In each pole of a 12 kV vacuum breaker, current leaves the interrupter's upright stem and must turn through 90 degrees into a level contact arm: 1250 A all day in still air, 80 kA at peak. From the point where the two axes cross, the stem's flat end, 34 mm in diameter with an M12 thread 31 deep, lies 14 below; the arm, 49 in diameter, butts at 108, and its M16 bolt reaches 23.5 past that face. The part is cast into epoxy, whose outside is a post of 84 round the stem's axis with a domed top centred on the crossing point; at least 10 of resin must cover the copper there. Racking pushes and pulls the arm with an estimated 400 N. Yearly need: 9,000.

Both joints can be made on one round bar, so I turn the terminal from drawn copper ETP, 45 in diameter and 132 long. Its full section carries 1250 A / 1590 mm2 = 0.8 A/mm2, which adds little heat. A seat of 34.1 is milled 8.5 deep across the bar; it centres the stem and keeps the arm's push and pull from sliding the joint. From above, a counterbore of 25 sinks the M12 bolt's head inside the bar, so that it does not stand up into the resin, and 20.5 of copper remains under it to be clamped. The M16 thread is 27 deep for a bolt that enters 23.5. The buried end lies 24 past the stem's axis and is rounded by 4: a sharp edge would leave 9.1 of resin, the round leaves 10.8. Silver plating of 8 micrometres keeps both bolted faces from oxidising.

The part in build123d (millimetres):

```python
"""Upper terminal."""

from math import acos, radians, sin, tan
from build123d import *

X = Vector(1, 0, 0)
Y = Vector(0, 1, 0)
DOWN = (Align.CENTER, Align.CENTER, Align.MAX)
COARSE = {3: 0.5, 4: 0.7, 5: 0.8, 6: 1, 8: 1.25, 10: 1.5, 12: 1.75, 16: 2}
CLEAR = {3: 3.4, 4: 4.5, 5: 5.5, 6: 6.6, 8: 9, 10: 11, 12: 13, 16: 17}
ARM_PITCH = 275
DECK_Z = 120
LOWER_Z = 288
UPPER_Z = LOWER_Z + ARM_PITCH
UPPER_H = UPPER_Z - DECK_Z
TERMINAL_FACE = 108
TERMINAL_D = 45
UPPER_FROM = -24
TERMINAL_GROOVE = (79, 86, 3)
ARM_THREAD = 27
STEM_BOLT_H = 6.5
WASHER_ROOM = 25
CAP_HOLE = 34
STEM_TOP = UPPER_H - 14


def outline(*corners):
    """A closed outline through corners (u, v), or (u, v, radius) where one is rounded."""
    points, runs = [Vector(*c[:2]) for c in corners], []
    for k, c in enumerate(corners):
        p = points[k]
        if len(c) < 3:
            runs.append((p,))
            continue
        back, on = (points[k - 1] - p).normalized(), (points[(k + 1) % len(points)] - p).normalized()
        half = acos(back.dot(on)) / 2
        leg, rise = c[2] / tan(half), c[2] / sin(half) - c[2]
        runs.append((p + back * leg, p + (back + on).normalized() * rise, p + on * leg))
    if sum(a.cross(b).Z for a, b in zip(points, points[1:] + points[:1])) < 0:
        runs = [run[::-1] for run in runs[::-1]]
    with BuildSketch() as sketch:
        with BuildLine():
            for run, following in zip(runs, runs[1:] + runs[:1]):
                if len(run) == 3:
                    ThreePointArc(*run)
                if (following[0] - run[-1]).length > 1e-6:
                    Line(run[-1], following[0])
        make_face()
    return sketch.sketch


def half_section(*corners):
    """Corners (radius, z) of a round piece."""
    return Plane.XZ * outline(*corners)


def facing(x, y, z, way):
    """A place whose z axis points along way."""
    return Location(Plane((x, y, z), x_dir=Y if abs(way.Y) < 0.5 else X, z_dir=way))


def tapped_hole(d, depth, pitch=None):
    """A blind thread below z = 0; its core hole goes three pitches deeper."""
    pitch = pitch or COARSE[d]
    core, floor = round(d - pitch + 0.01, 1) / 2, -depth - 3 * pitch
    with BuildPart() as hole:
        revolve(half_section((0, 0), (d / 2, 0), (d / 2, -depth), (core, -depth), (core, floor), (0, floor - core / tan(radians(59)))), Axis.Z)
    return hole.part


def terminal_section(start, grooved=False):
    """A terminal's bar along x, rounded where it lies in the resin."""
    r, (near, far, deep) = TERMINAL_D / 2, TERMINAL_GROOVE
    groove = [(far, r, 1), (far, r - deep, 1), (near, r - deep, 1), (near, r, 1)]
    return outline((start, 0), (TERMINAL_FACE, 0), (TERMINAL_FACE, r, 1), *groove * grooved, (start, r, 4))


def make_terminal_bar(start, grooved=False):
    with BuildPart() as bar:
        revolve(terminal_section(start, grooved), Axis.X)
        with Locations(facing(TERMINAL_FACE, 0, 0, X)):
            add(tapped_hole(16, ARM_THREAD), mode=Mode.SUBTRACT)
    return bar.part


with BuildPart() as terminal:
    add(make_terminal_bar(UPPER_FROM))
    with Locations((0, 0, STEM_TOP - UPPER_H)):
        Cylinder(CAP_HOLE / 2 + 0.05, TERMINAL_D, align=DOWN, mode=Mode.SUBTRACT)  # seat of the fixed stem
    with Locations((0, 0, TERMINAL_D / 2)):
        CounterBoreHole(CLEAR[12] / 2, WASHER_ROOM / 2, TERMINAL_D / 2 - STEM_BOLT_H)  # stopped with conductive silicone before the pole is cast

result = terminal.part
```
